- A cabinet door hangs on lift-off pins that engage by 25 mm. This part stops the shut door from being lifted off them, and lets it go once it is open.
- Datum: inner (upper) face of the door's bottom return, at the front of the door.
- The return is 1.5 sheet, flat from 3 to 20 behind the door's front.
- The cabinet's fixed lip runs 23.5 above the return, from 5.3 to 24 behind the front. A wall closes the space at 24.
- Hinge axis: vertical, 10 behind the front. The part may lie anywhere from 40 to 250 from it along the return.
- Load: someone prying the door up with 200 N.
- The door is coated after welding. Indoors.
- One per cabinet, 3,000 a year.

The door may rise a little, but nowhere near 25 mm. I stand an upright 21.5 high on the return, which leaves 2 mm under the lip: enough for the door to swing freely, and 23 mm of pin still engaged.

It is an angle of 1.5 mm DC01, laser-cut, folded once, spot-welded through its foot and coated with the door. The upright stands over the return's rear edge, at 18.5 to 20, so a lifting force passes almost straight down it. The fold is 3 mm in radius outside, so the foot bears on the return only up to 17, 2.25 mm in front of the upright's middle; that bends the angle a little, by 200 x 2.25 / 37.5 mm³ = 12 MPa. It keeps 4 mm from the wall behind.

The lug is 100 wide, to spread the load on the thin return: 200 x 18 / 37.5 mm³ = 96 MPa there. It lies between 43 and 143 from the hinge axis. As the door swings, its last corner leaves the lip at about 20 degrees, and from there the lug no longer holds the door down.

CAD program (build123d, mm):

```python
"""Anti-lift lug."""

from build123d import *

T, R = 1.5, 1.5  # sheet, inside bend radius
DOOR_D = 20
GUTTER = 25
LIFT_LUG_W = 100
LIFT_PLAY = 2


def folded(path, t=T, r=R):
    """Section of a bent sheet: the path is one face, and the metal lies to its left."""
    points = [Vector(p) for p in path]
    normals = [(b - a).normalized().rotate(Axis.Z, 90) for a, b in zip(points, points[1:])]
    pairs = list(zip(normals[:1] + normals, normals + normals[-1:]))
    others = [p + (a + b) * (t / (1 + a.dot(b))) for p, (a, b) in zip(points, pairs)]
    with BuildSketch() as section:
        Polygon(*points, *others[::-1], align=None)
        for p, q, (a, b) in list(zip(points, others, pairs))[1:-1]:
            inner, outer = (q, p) if a.cross(b).Z > 0 else (p, q)
            fillet(section.vertices().sort_by_distance(inner)[0], r)
            fillet(section.vertices().sort_by_distance(outer)[0], r + t)
    return section.sketch


with BuildPart() as lug:
    extrude(Plane.YZ * folded([(R + T + 1, 0), (DOOR_D, 0), (DOOR_D, GUTTER - T - LIFT_PLAY)]), LIFT_LUG_W / 2, both=True)

result = lug.part
```
